A robot's cast iron arm has two windows left by the foundry core. Each needs a lid that keeps chips and coolant splashes out of the hollow arm.

- Window: a slot with round ends, 90 × 52 mm overall. Its centre is the datum.
- Round it the casting has a flat milled face, also a slot, about 130 × 92 mm.
- Four M5 threads at (±32, ±32).
- No load but its own weight and the arm's accelerations; no pressure inside.
- It must come off with a hexagon key for inspection.
- Two per robot, 2,000 a year.

Nothing loads this lid, so flat sheet is enough: 1.9 mm DC01, laser cut, tumbled to take off the burr, and painted against coolant.

The outline repeats the window's shape, a slot 17 mm larger all round, so it measures 124 × 86 mm. It stays about 3 mm inside the edge of the milled face, and no corner overhangs the rough casting.

The 17 mm also suits the screws. Each 5.5 mm hole sits midway between window and rim, with about 5.7 mm of metal on either side. The piece is symmetrical both ways, so it fits either window, either way round and with either face out. Its length must lie along the window's, though: the holes form a square, so the screws also go in with the lid a quarter turn out, and its 86 mm then leave the 90 mm window open by 2 mm at each end.

CAD program (FreeCAD, mm):

```python
"""Arm cover."""

import FreeCAD as App
import Part
from FreeCAD import Vector


def corners(*points):
    return [(sx * x, sy * y) for x, y in points for sx in (1, -1) for sy in (1, -1)]


CLEAR = {3: 3.4, 4: 4.5, 5: 5.5, 6: 6.6, 8: 9, 10: 11, 12: 13.5, 16: 17.5, 20: 22}
SHEET = 1.9
WINDOW_COVER = (124, 86)
WINDOW_SCREWS = corners((32, 32))

length, width = WINDOW_COVER
r = width / 2
x = length / 2 - r  # centre of the round ends

outline = Part.Wire([
    Part.LineSegment(Vector(-x, -r, 0), Vector(x, -r, 0)).toShape(),
    Part.Arc(Vector(x, -r, 0), Vector(x + r, 0, 0), Vector(x, r, 0)).toShape(),
    Part.LineSegment(Vector(x, r, 0), Vector(-x, r, 0)).toShape(),
    Part.Arc(Vector(-x, r, 0), Vector(-x - r, 0, 0), Vector(-x, -r, 0)).toShape(),
])
cover = Part.Face(outline).extrude(Vector(0, 0, SHEET))

for sx, sy in WINDOW_SCREWS:
    cover = cover.cut(Part.makeCylinder(CLEAR[5] / 2, SHEET + 2, Vector(sx, sy, -1)))

result = cover
Part.show(result)
```
